- Front of a touch sensor's case on a toy robot; it guides the button that meets a wall.
- Datum: the button's axis, and the seam with the case's body. x runs forward from the seam.
- Body at the seam: 22.4 mm wide, 23 mm high, centred on the axis, corners 3.5 mm.
- A hollow top cover with 1.5 mm walls closes the space above y = −0.5, from the seam to x = 10.
- Two of its posts come down at x = 3.2, z = ±7, and end at y = −10.1. Screws of 1.6 mm with 3.2 mm countersunk heads enter them from below. The posts leave 5.3 mm each side of the axis.
- Button: 7.4 mm, slides 3 mm. Its 9.6 mm flange must stop at x = 3; its tip then stands at x = 19.5.
- Load on the tip: 7 N along the axis, 2 N sideways.
- Indoors; 100,000 a year.

The button must not jam when it meets a wall at an angle, so it needs a long guide. The nose reaches forward to x = 14, and a tube runs back from its face to x = 3. That guides 11 mm of a 7.4 mm button.

The bore is 7.6 mm at the inner end and opens slightly toward the front. The button is thus closest where it meets the switch, and the core has its draft. The tube's end is the stop for the flange. Its outside is 9.8 mm, just inside the 5.3 mm that the posts leave each side.

With the tip at 19.5 and 3 mm of travel, the button still stands 2.5 mm proud when pressed home, so a wall met squarely never hits the case. The case's side lies 7.4 mm outside the button's, so a wall turned more than about 19° from square (2.5 / 7.4 = tan 18.7°) touches the case before the button is home. The switch closes 0.4 mm before that, so from about 21° a wall may go unfelt.

The shell continues the body's outline with a 1.4 mm wall. Its upper part is cut away for the cover, along an edge that leans 3° so that the mould's halves shut cleanly. Two countersunk holes take the screws. It is injection moulded in ABS, parted at the seam; the two holes lie across the draw, so a slide forms them from below.

CAD program (CadQuery, mm):

```python
"""Sensor nose. Here X runs to the rear: the seam is at X = -17 and the front at X = -31. The button's axis is at Y = 15.9."""

from math import radians, tan
import cadquery as cq

DRAFT = 0.6
SHUT_OFF = 3  # the lean of an edge along which the halves of a mould shut on each other
SHUT_OFF_L = 3
SENSOR_W, SENSOR_BOTTOM, SENSOR_TOP, SENSOR_R, SENSOR_WALL, SENSOR_RIDGE = 22.4, 4.4, 27.4, 3.5, 1.5, 0.14
SENSOR_FRONT, SENSOR_SEAM, SENSOR_COVER_END, SENSOR_SPLIT = -31, -17, -27, 15.4
SENSOR_MID = (SENSOR_BOTTOM + SENSOR_TOP) / 2
PLUNGER_D = 7.4
GUIDE_END = -20
SENSOR_POST_Z = 7
GUIDE_PLAY = 0.2
SENSOR_POST_X = -20.2
SMALL_SCREW = (1.6, 3.0, 1.33)
SUNK_HEAD_D = 3.2


def drafted(sketch, start, end, angle=DRAFT):
    """The sketch extruded forward from X = start to end, narrowing as it goes."""
    plane = cq.Plane(origin=(start, 0, 0), xDir=(0, 0, 1), normal=(-1, 0, 0))
    return cq.Workplane(plane).placeSketch(sketch).extrude(start - end, taper=angle)


def post(diameter, start, end, angle=DRAFT):
    """A round post or hole on the button's axis that has its diameter at start, and widens forward to end."""
    length = start - end
    cone = cq.Solid.makeCone(
        diameter / 2,
        diameter / 2 + length * tan(radians(angle)),
        length,
        cq.Vector(start, SENSOR_MID, 0),
        cq.Vector(-1, 0, 0),
    )
    return cq.Workplane(obj=cone)


def sensor_plan():
    """Across the sensor."""
    half, lean = SENSOR_W / 2, SENSOR_RIDGE  # a slight ridge above and below continues the body's outline
    low, high = SENSOR_BOTTOM, SENSOR_TOP
    return (
        cq.Sketch()
        .polygon([
            (0, low - lean), (half, low), (half, high - lean), (0, high),
            (-half, high - lean), (-half, low), (0, low - lean),
        ])
        .vertices("<X or >X")
        .fillet(SENSOR_R)
        .reset()
    )


def cover_seat(y, end, lean):
    """One side of the seam between nose and cover, which rises toward the front"""
    seat = cq.Sketch().push([(0, (SENSOR_SPLIT + y) / 2)]).rect(SENSOR_W + 2 * SHUT_OFF_L, y - SENSOR_SPLIT).reset()
    return drafted(seat, SENSOR_SEAM, end, lean)


def sensor_screw_holes(x):
    """Two countersunk holes in the underside."""
    bore, head = SMALL_SCREW[0] / 2 + 0.1, SUNK_HEAD_D / 2
    hole = (
        cq.Workplane("XY")
        .polyline([
            (0, -1), (head + 0.1, -1), (head, 0), (bore, head - bore),
            (bore, SENSOR_WALL + 0.4), (0, SENSOR_WALL + 0.4),
        ])
        .close()
        .revolve(360, (0, 0, 0), (0, 1, 0))
    )
    return [hole.translate((x, SENSOR_BOTTOM, side * SENSOR_POST_Z)) for side in (1, -1)]


def sensor_nose_room():
    wall = SENSOR_WALL - 0.1
    plan = (
        cq.Sketch()
        .push([(0, SENSOR_MID)])
        .rect(SENSOR_W - 2 * wall, SENSOR_TOP - SENSOR_BOTTOM - 2 * wall)
        .reset()
        .vertices()
        .fillet(SENSOR_R - wall - 0.4)
        .reset()
    )
    room = drafted(plan, SENSOR_SEAM, SENSOR_FRONT + SENSOR_WALL)
    return room.union(cover_seat(SENSOR_TOP + SHUT_OFF_L, SENSOR_COVER_END, SHUT_OFF))


def plunger_guide():
    """It is closest at its inner end, near the switch."""
    return post(PLUNGER_D + GUIDE_PLAY, GUIDE_END, SENSOR_FRONT)


part = drafted(sensor_plan(), SENSOR_SEAM, SENSOR_FRONT).faces("<X").edges().fillet(1)
part = part.cut(sensor_nose_room())
for screw_hole in sensor_screw_holes(SENSOR_POST_X):
    part = part.cut(screw_hole)
part = part.union(post(PLUNGER_D + 2.4, GUIDE_END, SENSOR_FRONT + 1))
result = part.cut(plunger_guide())
```
